A light barrier's top deck lies under a hinged lid of clear polycarbonate. Its receiver version will have settings there, so users open the lid and close it again with one M3 screw. We need the seal between lid and housing.

- The seal lives in a groove in the lid's underside. The inner wall is 20.0 x 18.2 mm with 1.7 mm corners, and the outer wall is 25.2 x 23.4 mm with 4.3 mm corners. The groove is 1.45 mm deep.
- The housing's face is flat and meets the lid's underside when shut. Play in the hinge can leave up to 0.09 mm between them at the front of the loop.
- IP65, again after each opening, from -25 to +55 °C, with daylight through the lid.
- It must stay in the lid while the lid swings through 116°.
- 30,000 a year.

The seal has to survive repeated opening and still fill a gap that varies from 1.45 to 1.54 mm. I chose a closed ring of round 2 mm cord, compression moulded in silicone. A moulded ring has no joint to leak.

**Cord size.** The squeeze is 0.46 to 0.55 mm, or 23 to 27.5% of the cord. Rubber changes shape but hardly shrinks, so the groove needs spare room: the cord's section is 3.14 mm² and the groove's is 2.6 x 1.45 = 3.77 mm². A 2.4 mm cord, at 4.52 mm², would overfill it and hold the lid off its seat.

**Ring size.** The ring's opening is 19.5 x 17.7 mm, 0.5 mm under the groove's inner wall each way. It is stretched on and clings there when the lid is open.

**Material.** Silicone stays elastic at -25 °C and stands daylight. Nitrile's plasticisers can craze polycarbonate.

**Parting.** The mould parts at the cord's mid-height, so flash lies at the sides, away from the two sealing lines.

CAD program (CadQuery, mm):

```python
"""Lid gasket."""

import cadquery as cq

CORD = 2
GROOVE_W = 2.6
STRETCH = 0.5  # the ring is this much smaller than its groove's inner wall, and clings to it
LID_LOOP = (22.6, 20.8, 3)  # centre line: width, length, corner


def rounded(width, length, corner):
    """A rectangle with round corners."""
    x, y = width / 2, length / 2
    return (
        cq.Workplane("XY")
        .moveTo(x, corner - y)
        .lineTo(x, y - corner)
        .tangentArcPoint((x - corner, y), relative=False)
        .lineTo(corner - x, y)
        .tangentArcPoint((-x, y - corner), relative=False)
        .lineTo(-x, corner - y)
        .tangentArcPoint((corner - x, -y), relative=False)
        .lineTo(x - corner, -y)
        .tangentArcPoint((x, corner - y), relative=False)
        .close()
    )


groove = LID_LOOP

less = GROOVE_W - CORD + STRETCH
width, length, corner = groove[0] - less, groove[1] - less, groove[2] - less / 2
gasket = (
    cq.Workplane("XZ", origin=(width / 2, corner - length / 2, 0))
    .circle(CORD / 2)
    .sweep(rounded(width, length, corner))
)

result = gasket
```
